Each eye of a toy cat has a dark, domed lens with a pale border round it, and this part is the border. It sits in a flat, round seat 20.1 mm across, sunk 1.4 mm into the curved face at its middle, and surrounds a lens 12.0 mm across whose edge stands 1.1 mm above the seat's floor; both are bonded to that floor. Small fingers will rub it and pick at it, and 200,000 are needed a year.

The border has to centre the lens, fill the seat round it and give fingers little to catch. It is 20.0 mm across, which leaves 0.1 mm in the seat, and its bore of 12.14 mm leaves a similar gap round the lens. The seat therefore centres the ring and the ring centres the lens, without a fixture.

I make it 1.4 mm thick, so that its front is level with the face at the seat's middle; toward the edge it stands proud, as the face curves away. The outer edge is rounded by 0.5 mm. The front slopes down to 1.0 mm at the bore, just below the lens's edge, so the whole rim of the lens stays visible.

Moulded ABS in the pale colour needs no paint that could rub off. The flat back is both the bonding face and the parting face, so the mould is a plain two-plate one.

CAD program (OpenSCAD, mm):

```openscad
// Eye ring.

$fn = 96;

EYE_D = 20;
LENS_D = 12;
EYE_T = 1.4;

EDGE_R = 0.5;   // rounding of the outer top edge
TAPER = 0.05;   // the outer wall leans in by this much over its height
ARC_STEPS = 24;

lean = atan(TAPER / EYE_T);
edge_z = EYE_T - EDGE_R;
edge_x = EYE_D / 2 - edge_z * tan(lean) - EDGE_R / cos(lean);

// A profile of (radius, height) corners, turned about the z axis.
module turned(points) {
    rotate_extrude()
        polygon(points);
}

turned(concat(
    [[LENS_D / 2 + 0.07, 0], [EYE_D / 2, 0]],
    [for (i = [0 : ARC_STEPS])
        let (a = lean + (90 - lean) * i / ARC_STEPS)
        [edge_x + EDGE_R * cos(a), edge_z + EDGE_R * sin(a)]],
    [[EYE_D / 2 - 1.5, EYE_T], [LENS_D / 2 + 0.09, EYE_T - 0.4]]
));
```
